Across each end of a large printer's roof runs a beam, 1,530 mm from side to side, and both ends should use the same piece. Measure from its middle. At ±745 mm it rests on corner posts 40 mm square, which have M8 threads in the centre of their upper ends. At mid-span a lengthwise roof member, also 40 mm square and level with the beam, butts against its inner side with an M8 thread in its end; it brings about 65 N of weight. Side members butt against the same side at ±745 mm and are held by small corner angles on M5 slot nuts. Roof sheets lie on the top and are screwed to the lengthwise and side members; at one end of the roof a clear pane is screwed to the beam's outer side with M5. Both must lie flat. Two per machine make 80 a year.

The posts set a width of 40 mm, and the pane and angles want slots, so a 40 x 40 slotted profile in 6063-T6 is the plain answer. Over the 1,490 mm between posts, 65 N at the middle bends it about 0.6 mm, which nobody will see.

The beam runs the full 1,530 mm and lies on top of the posts, so at the posts no weight hangs on screws. One 9 mm hole at each end goes down through the profile to the post's thread, and one at mid-span goes through level to the lengthwise member. The slot's mouth is opened to 13.5 mm at each, which lets the M8 head drop to the slot's floor, under the sheets.

At mid-span I open both sides. The beam then has no inner or outer face, and nobody can fit it back to front.

It is sawn, drilled in a jig and anodised. No thread is needed in its own ends.

CAD program (FreeCAD, mm):

```python
"""Roof end beam. It lies along z, with its middle at z = 0 and its top toward +y."""

import FreeCAD as App
import Part
from FreeCAD import Vector

WIDTH = 1530
CELL = 40  # grid of the slotted profile: slot 8
SLOT = dict(mouth=8.2, lip=4.5, wide=20, floor=13.2, deep=12, core=8, corner=3)
SIDE = WIDTH / 2
OUTER_X = SIDE - CELL / 2
PITCH = {8: 1.25}
CLEAR = {8: 9}
Z = Vector(0, 0, 1)
BOTH = (-1, 1)


def hole(turn, z, d, depth):
    """A drilled hole, from the face that lies at this angle about z."""
    drill = Part.makeCylinder(d / 2, depth, Vector(CELL / 2, 0, z), Vector(-1, 0, 0))
    return drill.rotated(Vector(), Z, turn)


def t_slot(length):
    """A slot that opens toward +y from y = CELL / 2."""
    s = SLOT
    half = [
        (s["mouth"] / 2, 1),
        (s["mouth"] / 2, -s["lip"]),
        (s["wide"] / 2, -s["lip"]),
        (s["wide"] / 2, (s["wide"] - s["floor"]) / 2 - s["deep"]),
        (s["floor"] / 2, -s["deep"]),
    ]
    outline = [(-x, y) for x, y in half] + half[::-1]
    points = [Vector(x, CELL / 2 + y, -length / 2) for x, y in outline]
    return Part.Face(Part.makePolygon(points + points[:1])).extrude(Z * length)


def slotted_bar(length):
    core = SLOT["core"]
    bottom = -length / 2
    bar = Part.makeBox(CELL, CELL, length, Vector(-CELL / 2, -CELL / 2, bottom))
    bar = bar.makeFillet(SLOT["corner"], [e for e in bar.Edges if e.BoundBox.ZLength > CELL])
    slot = t_slot(length)
    for turn in (0, 90, 180, 270):
        bar = bar.cut(slot.rotated(Vector(), Z, turn))
    bar = bar.cut(Part.makeCylinder(round(core - PITCH[core], 1) / 2, length, Vector(0, 0, bottom)))
    for sx in BOTH:
        for sy in BOTH:
            x, y = sx * (CELL - 10) / 2, sy * (CELL - 10) / 2
            bar = bar.cut(Part.makeBox(5.6, 5.6, length, Vector(x - 2.8, y - 2.8, bottom)))
    return bar


length = WIDTH
bolt = 8
through = [(0, 0)] + [(90, s * OUTER_X) for s in BOTH]  # angle of the face about z, and z
bolts = through + [(180, 0)]

bar = slotted_bar(length)
for turn, z in through:
    bar = bar.cut(hole(turn, z, CLEAR[bolt], CELL))
for turn, z in bolts:
    bar = bar.cut(hole(turn, z, 13.5, SLOT["lip"] + 0.5))

result = bar
Part.show(result)
```
